Two cable chains of a robot track lie in one long trough, and both are fed at its middle length. That length is this part. Datum: the middle of its floor's underside; the back wall faces away from the bed.

- It fills 1,370 mm between two neighbouring lengths. Straps join them on M5 screws, 25 mm from each joint and 107 mm up the back wall.
- Support: M5 threads on a 500 × 240 mm grid below.
- Chain: 220 mm wide, 105 mm high, lying on the floor.
- Fixed ends of the chains: two blocks each, centred 451 mm left and 329 mm right, with M8 threads 80 mm apart along and 239 mm across.
- Two terminal boxes on the back wall: cable ports 110 × 60 mm at 130 mm left and right, 54.5 mm up. Each has M6 threads on 376 × 76 mm, centred 120 mm beyond its port, and an M6 earth screw 100 mm beyond it.
- 100 a year.

The chain sets the section: a channel 270 mm wide and 122 mm high leaves 23 mm beside the chain and walls 15 mm higher than it. In 2 mm steel the two walls also stiffen the floor between its supports.

Everything that makes this length special is holes, so it is one laser-cut blank with two bends. The ports have 15 mm corners. The terminal boxes, the chain blocks and the supports are all threaded, so the sheet only needs clearance holes and no nuts.

The holes for the chain blocks lie 119.5 mm from the middle, close to the bends. The inside radius is 3 mm, so the blocks still stand flat on the floor.

The length is 1,368 mm, which leaves 2 mm at the joints for paint and for trough lengths that don't line up exactly. Cut edges are broken by 0.3 mm, because hands and cables pass over them.

The two earth screws each clamp a cable terminal to the inside of the back wall, to earth the trough. Paint there would insulate the terminals from the steel, so a circle of 20 mm round each of these two holes is masked on the inside before painting. That leaves 4 mm of bare steel round a terminal's 12 mm ring, which is greased against rust once the screw is tight.

The model, in CadQuery:

```python
"""Middle tray."""

import math
import cadquery as cq

CLEAR = {5: 5.5, 6: 6.6, 8: 9}
SHEET, SHEET_R = 2, 3
EDGE_BREAK = 0.3  # on cut edges: small pieces are tumbled, plates get a chamfer pass, and covers, trays and boxes are brushed
PANEL_GAP = 2
TRAY_L = 1370
TRAY_W = 270
TRAY_Z = 138
TRAY_H = 122
TRAY_ARM_PITCH = 500
TRAY_SCREWS = 240
JOINER_SCREWS = 50
JOINER_Z = 245
TERMINAL_X = 130
TERMINAL_MID = 120
TERMINAL_SCREWS = (376, 76)
TRAY_EARTH = 100  # from port to earth screw; a circle of 20 round its hole is masked on the inside before painting
ARM_X, INWARD = (-1150, 1118), (1, -1)
SHELF_X = (260, 350)
SHELF_TOP = 670
SHELF_PORT = (60, 110)
CHAIN_W = 220
CHAIN_H = 105
CHAIN_R = (SHELF_TOP - TRAY_Z - SHEET) / 2
BEND_LINKS = 7
TOP_LINKS = 1
LOW_LINKS = 7
CHAIN_END = 140
CHAIN_PITCH = 2 * CHAIN_R * math.sin(math.pi / (2 * BEND_LINKS))
CHAIN_BACK = 70
CHAIN_Z = SHELF_TOP + CHAIN_H / 2 - CHAIN_R
CHAIN_LOW_Z = CHAIN_Z - CHAIN_R
ANCHOR, ANCHOR_PLAY, ANCHOR_SCREWS = (116, 18, 100), 0.5, 80  # the two cheeks of the chain's fixed end, screwed to the tray
ANCHOR_X = [x + hand * (shelf - CHAIN_BACK - CHAIN_END + (LOW_LINKS - TOP_LINKS - 0.5) * CHAIN_PITCH) for x, hand, shelf in zip(ARM_X, INWARD, SHELF_X)]
ANCHOR_Y = (CHAIN_W + ANCHOR[1]) / 2 + ANCHOR_PLAY

PORT_Z = CHAIN_LOW_Z - TRAY_Z
PORTS = [(-hand * TERMINAL_X, PORT_Z) for hand in INWARD]
TERMINAL_HOLES = [
    (-hand * (TERMINAL_X + along), PORT_Z + up)
    for hand in INWARD
    for along, up in [(TERMINAL_MID + i * TERMINAL_SCREWS[0] / 2, j * TERMINAL_SCREWS[1] / 2) for i in (-1, 1) for j in (-1, 1)] + [(TRAY_EARTH, 0)]
]


def back_wall():
    """The outside of the back wall, with x along the tray and y up."""
    return cq.Workplane("XZ", origin=(0, TRAY_W / 2, 0))


# folded sheet, open at the top and at both ends
inside = (
    cq.Workplane("XY", origin=(0, 0, SHEET))
    .box(TRAY_L, TRAY_W - 2 * SHEET, TRAY_H, centered=(True, True, False))
    .edges("|X and <Z")
    .fillet(SHEET_R)
)
tray = (
    cq.Workplane("XY")
    .box(TRAY_L - PANEL_GAP, TRAY_W, TRAY_H, centered=(True, True, False))
    .edges("|X and <Z")
    .fillet(SHEET_R + SHEET)
    .cut(inside)
)
tray = (
    tray.faces("<X or >X or >Z")
    .edges()
    .filter(lambda e: e.Length() > 2 * SHEET)
    .chamfer(EDGE_BREAK)
)

# cable ports in the back wall
ports = (
    back_wall()
    .pushPoints(PORTS)
    .rect(SHELF_PORT[1], SHELF_PORT[0])
    .extrude(SHEET)
    .edges("|Y")
    .fillet(15)
)
port_reach = TERMINAL_X + SHELF_PORT[1] / 2 + 1
port_rims = cq.selectors.BoxSelector(
    (-port_reach, TRAY_W / 2 - SHEET - 0.5, PORT_Z - SHELF_PORT[0] / 2 - 1),
    (port_reach, TRAY_W / 2 + 0.5, PORT_Z + SHELF_PORT[0] / 2 + 1),
)
tray = (
    tray.cut(ports)
    .edges(port_rims)
    .filter(lambda e: e.Length() > 2 * SHEET)
    .chamfer(EDGE_BREAK)
)

# screw holes in the floor: tray arms, then the chain anchors
tray = tray.cut(
    cq.Workplane("XY")
    .rarray(TRAY_ARM_PITCH, TRAY_SCREWS, 2, 2)
    .circle(CLEAR[5] / 2)
    .extrude(SHEET)
)
for x in ANCHOR_X:
    tray = tray.cut(
        cq.Workplane("XY", origin=(x, 0, 0))
        .rarray(ANCHOR_SCREWS, 2 * ANCHOR_Y, 2, 2)
        .circle(CLEAR[8] / 2)
        .extrude(SHEET)
    )

# screw holes in the back wall: joiners, then the terminal boxes with their earth screws
joiner_x = (TRAY_L - JOINER_SCREWS) / 2
tray = tray.cut(
    back_wall()
    .pushPoints([(-joiner_x, JOINER_Z - TRAY_Z), (joiner_x, JOINER_Z - TRAY_Z)])
    .circle(CLEAR[5] / 2)
    .extrude(SHEET)
)
tray = tray.cut(
    back_wall()
    .pushPoints(TERMINAL_HOLES)
    .circle(CLEAR[6] / 2)
    .extrude(SHEET)
)

result = tray
```
